This carriage plate travels sideways on a gantry and carries the vertical guides of a 60 N pipetting head. Datum: on its rear face, midway between the two carriages behind it, x right, z up.

- Rear: two MGN12H carriages at z ±30, each with four M3 threads on a 20 mm square, 4 mm deep. A belt clamp with M3 threads at x ±11, z 1.9.
- Front: two upright MGN12 rails, 95 mm long, at x ±28, centred on z −4.5, with M3 screws at z 33 and −42.
- Top: a motor shelf rests at z 48, with M4 screws from above at x ±20, 4 mm ahead of the datum.
- A 5 mm pin on the head reaches 7 mm into this plate at x 0, the last 0.5 mm chamfered. Its axis travels from z 5 down to −41, where this plate must stop it against 320 N.

Below this plate, the raised head reaches up to z −62. One per machine, 150 a year.

Guides on both faces call for one flat, parallel plate: aluminium 6061-T6, milled to 90 x 102 x 8 mm and anodised. It ends at z −54, which supports the upright rails to their ends and stays 8 mm above the raised head.

A slot 7 mm wide lets the pin travel, and its lower end is the stop. At z −43.5 it meets the pin's underside, with 10.5 mm of plate below. The pin bears over 6.5 mm of its length, with 320/(5 x 6.5) = 10 MPa. At the top 2 mm stay free, so the slot stops the head only downward.

The carriages' threads are shallow. Counterbores leave 5 mm of plate, so M3 x 8 screws engage 3 mm of the 4 mm. Their heads then lie flush with the front face. The belt clamp's two screws are treated alike.

The shelf's M4 threads run 14 mm down into the top edge, in the middle of the thickness.

The part in build123d (millimetres):

```python
"""Saddle. Drawn lying on its rear face, from the brief's datum: x is right, y is the brief's z (up), and z points forward."""

from collections import namedtuple
from build123d import *

CLEAR = {3: 3.4, 4: 4.5, 5: 5.5}
CBORE_D = 6
SIDES = (-1, 1)
Guide = namedtuple("Guide", "rail_w rail_h pitch seat length width height gap holes thread")
MGN12H = Guide(12, 8, 25, 3.5, 45.4, 27, 13, 3, (20, 20), 4)
BLOCK_GRIP = 5
BELT_T = 0.8
PULLEY_D = 12.2
ANCHOR_H = 10
ANCHOR_SCREWS = (-11, 11)
ANCHOR_Z = PULLEY_D / 2 + BELT_T - ANCHOR_H / 2 - 0.04  # the belt clamp's screws, above the datum; the clamp squeezes the belt by 0.04
CROSS_H = 96
X_RAILS = (-30, 30)
SADDLE_W = 90
SADDLE_T = 8
SADDLE_DROP = 54
Z_RAILS = (-28, 28)
Z_RAIL_Z = -4.5
Z_TRAVEL = 46
Z_RAIL_SCREWS = [(x, Z_RAIL_Z + k * MGN12H.pitch) for x in Z_RAILS for k in (-1.5, 1.5)]
Z_PIN_D = 5
Z_PIN_Z = 5
SHELF_SCREWS = (-20, 20)


def block_screws(guide, x=0, y=0):
    return [(x + i * guide.holes[0] / 2, y + j * guide.holes[1] / 2) for i in SIDES for j in SIDES]


def drill(points, d, depth=None, z=0, face=None):
    """Holes in the part being built, from height z or from a face; a thread is drawn at its major diameter."""
    with Locations(face or Plane.XY.offset(z)), Locations(*points):
        Hole(d / 2, depth)


def counterbore(points, z, depth, d=CLEAR[3], bore=CBORE_D):
    with Locations(Plane.XY.offset(z)), Locations(*points):
        CounterBoreHole(d / 2, bore / 2, depth)


with BuildPart() as saddle:
    with BuildSketch():
        with Locations((0, -SADDLE_DROP)):
            Rectangle(SADDLE_W, SADDLE_DROP + CROSS_H / 2, align=(Align.CENTER, Align.MIN))
        with Locations((0, Z_PIN_Z - Z_TRAVEL / 2 + 1)):  # its lower end stops the head
            SlotOverall(Z_TRAVEL + Z_PIN_D + 2, 7, rotation=90, mode=Mode.SUBTRACT)
    extrude(amount=SADDLE_T)
    screws = [p for z in X_RAILS for p in block_screws(MGN12H, 0, z)] + [(x, ANCHOR_Z) for x in ANCHOR_SCREWS]
    counterbore(screws, SADDLE_T, SADDLE_T - BLOCK_GRIP)
    drill(Z_RAIL_SCREWS, 3)
    drill([(x, SADDLE_T / 2) for x in SHELF_SCREWS], 4, 14, face=Plane.XZ.offset(-CROSS_H / 2))

result = saddle.part
```
